- Closes the stack of bearings, spacers and brake armature on the end of a tilt shaft.
- The armature's hub ends in a ring face, 17 mm inside and 22.5 mm outside. The shaft ends 0.3 mm short of that face and has an M5 thread 12 mm deep.
- Screw: M5 x 12 dome head, 9.5 mm wide and 2.75 mm high.
- A fixed lid has a pocket 30 mm wide whose floor lies 6.5 mm from the hub's face; the shaft turns in it at 10 degrees a second.
- The brake's magnet pulls the armature toward the shaft's shoulder; a worm wheel in the stack can push the other way with about 80 N.
- 120 a year.

It has to press on the hub and never on the shaft, or the stack would stay loose. The 0.3 mm gap sees to that, as long as the washer spans the 17 mm bore and stays flat.

I make it 24 mm across, so it covers the whole 22.5 mm face and clears the lid's pocket by 3 mm all round. At 2 mm thick, washer and screw head stand 4.75 mm proud, which leaves 1.75 mm to the lid. The screw then reaches 12 - 2 - 0.3 = 9.7 mm into the thread and can't bottom.

The screw must not be tightened fully. Its head presses at a radius of 4.75 mm and the hub holds at 8.5 mm, so a force F bends the washer with F x 3.75 / π. The section is 24 - 5.5 = 18.5 mm wide and 2 mm thick, or 12.3 mm³. At the usual 6 N m an M5 screw pulls about 6 kN, which makes 580 MPa; 303 yields at about 240 MPa, and the washer would dish onto the shaft. Tighten it to 1.5 N m, with thread locker: that gives about 1.5 kN and 145 MPa, still far more than the worm wheel's 80 N.

It is turned from 303 bar and parted off, with a 5.5 mm hole and 0.3 mm chamfers. Stainless needs no coating that could flake into the brake.

The part in build123d (millimetres):

```python
"""Shaft washer."""

import math
from build123d import *

CLEAR = {2.5: 2.9, 3: 3.4, 4: 4.5, 5: 5.5, 6: 6.6, 8: 9, 10: 11, 12: 13.5}


def sin(a):
    return math.sin(math.radians(a))


def tan(a):
    return math.tan(math.radians(a))


def outline(points, radii=0):
    """A face through points in xy, each corner rounded by its radius."""
    radii = radii if isinstance(radii, (list, tuple)) else [radii] * len(points)
    points, edges, ends = [Vector(p) for p in points], [], []
    for before, corner, after, r in zip(points[-1:] + points, points, points[1:] + points[:1], radii):
        a, b = (before - corner).normalized(), (after - corner).normalized()
        half = a.get_angle(b) / 2
        ends.append((corner + a * r / tan(half), corner + b * r / tan(half)) if r else (corner, corner))
        edges.append([Edge.make_three_point_arc(ends[-1][0], corner + (a + b).normalized() * (r / sin(half) - r), ends[-1][1])] if r else [])
    for k, (_, start) in enumerate(ends):
        if (end := ends[(k + 1) % len(ends)][0]) != start:
            edges[k].append(Edge.make_line(start, end))
    face = Face(Wire([e for group in edges for e in group]))
    return face if face.normal_at().Z > 0 else -face


def half_section(start, outside, inside=(), edge=0.5):
    """Half the section of a turned piece. From z = start, outside and inside are steps of (diameter, z at which it ends); outer corners are chamfered."""
    def steps(rows):
        return [p for (d, end), begin in zip(rows, [start] + [z for _, z in rows]) for p in (Vector(d / 2, begin), Vector(d / 2, end))]
    corners, points = steps(outside) + steps(inside or [(0, outside[-1][1])])[::-1], []
    for before, corner, after in zip(corners[-1:] + corners, corners, corners[1:] + corners[:1]):
        a, b = before - corner, after - corner
        size = min(edge, 0.3 * a.length, 0.3 * b.length)
        points += [corner + a.normalized() * size, corner + b.normalized() * size] if corner.X and b.cross(a).Z > 0 and size else [corner]
    return Plane.XZ * outline(points)


def turn(start, outside, inside=(), edge=0.5):
    revolve(half_section(start, outside, inside, edge), Axis.Z)


with BuildPart() as p:
    turn(0, [(24, 2)], [(CLEAR[5], 2)], 0.3)

result = p.part
```
